In the front suspension of a 58 kg robot, this piece links two wishbones to a steering knuckle. Take the middle of the kingpin as datum. The knuckle is 43.7 mm tall, has a 1 mm bush flange at each end, and turns on an 8 mm kingpin that this part must hold above and below it.

The wishbones' 8 mm pins lie fore and aft, 30 mm inboard and 35 mm above and below the datum. Each runs in two flanged bushes, 10 mm outside with 1 mm flanges, in a fork 22.3 mm wide. The wheel's inner face passes 20 mm outboard of the kingpin and turns up to 33 degrees about it. The knuckle's steering arm points aft, level with the datum; at full lock its edge comes 22 mm inboard of the kingpin at a point 10 mm behind it. A hard bump puts 430 N upward on the tyre, 45 mm outboard. It gets wet and muddy. Twenty a year, the same part left and right.

The knuckle has to be held at both ends, so the part is a C with its jaws 46 mm apart. Knuckle and flanges take 45.7 mm, which leaves 0.3 mm of end play. The body is 20 mm wide, so the two flanges leave the same 0.3 mm in each fork.

It is milled from 6061-T6 and anodised; for twenty a year no casting pattern pays. The kingpin's 8 mm bores are reamed in line through both jaws afterwards, because any offset between them would bind the pin.

The jaws are 10 mm thick. The bump's 430 N acts up to 26 mm from the back of the C: 11.2 N m on a section modulus of 333 mm3 is 34 MPa. A 5.5 mm radius eases the inner corners. The jaws reach only 9 mm past the kingpin, clear of the wheel at full lock. The back of the C stands 26 mm inboard, clear of the steering arm. The part is symmetrical top to bottom, so it serves both sides.

The part in CadQuery (millimetres):

```python
"""Hub carrier. A C round the knuckle, about the kingpin, y outward."""

import cadquery as cq

KINGPIN_Y = 185
PIVOT_Y = 55
PIVOT_DZ = 35
WISHBONE_L = 100
CARRIER_HALF = 10
CARRIER_JAW = 23
CARRIER_TOP = 33
PIN_D = 8
LEAD_IN = 0.4
SIDES = (-1, 1)


def twin_v(half):
    """A polygon from its half on the side v > 0."""
    return [*half, *((u, -v) for u, v in reversed(half))]


OUTER_PIVOT = PIVOT_Y + WISHBONE_L - KINGPIN_Y  # from the kingpin
BUSH_D = PIN_D + 2

eye = PIVOT_DZ + 9
carrier = (
    cq.Workplane("YZ")
    .polyline(twin_v([
        (OUTER_PIVOT - 9, eye),
        (OUTER_PIVOT + 9, eye),
        (OUTER_PIVOT + 15, CARRIER_TOP),
        (9, CARRIER_TOP),
        (9, CARRIER_JAW),
        (-26, CARRIER_JAW),
    ]))
    .close()
    .extrude(CARRIER_HALF, both=True)
)

# eyes, the throat of the C, then the tips of the jaws
carrier = (
    carrier.edges("|X")
    .filter(lambda e: e.Center().y < 0 and abs(e.Center().z) > CARRIER_TOP - 1)
    .fillet(8)
)
carrier = (
    carrier.edges("|X")
    .filter(lambda e: e.Center().y < 0 and abs(e.Center().z) < CARRIER_JAW + 1)
    .fillet(5.5)
)
carrier = (
    carrier.edges("|X and >Y")
    .filter(lambda e: abs(e.Center().z) < CARRIER_JAW + 1)
    .fillet(1)
)
carrier = carrier.edges("|X and >Y").edges(">Z or <Z").fillet(2)

carrier = (
    carrier.faces(">X")
    .workplane(origin=(0, 0, 0))
    .pushPoints([(OUTER_PIVOT, s * PIVOT_DZ) for s in SIDES])
    .hole(BUSH_D)
)

# Reamed kingpin hole with a lead-in at each mouth
mouth = PIN_D / 2 + LEAD_IN
kingpin = (
    cq.Workplane("XZ")
    .polyline([
        (0, -CARRIER_TOP),
        (mouth, -CARRIER_TOP),
        (PIN_D / 2, -CARRIER_TOP + LEAD_IN),
        (PIN_D / 2, CARRIER_TOP - LEAD_IN),
        (mouth, CARRIER_TOP),
        (0, CARRIER_TOP),
    ])
    .close()
    .revolve(360, (0, 0), (0, 1))
)

result = carrier.cut(kingpin)
```
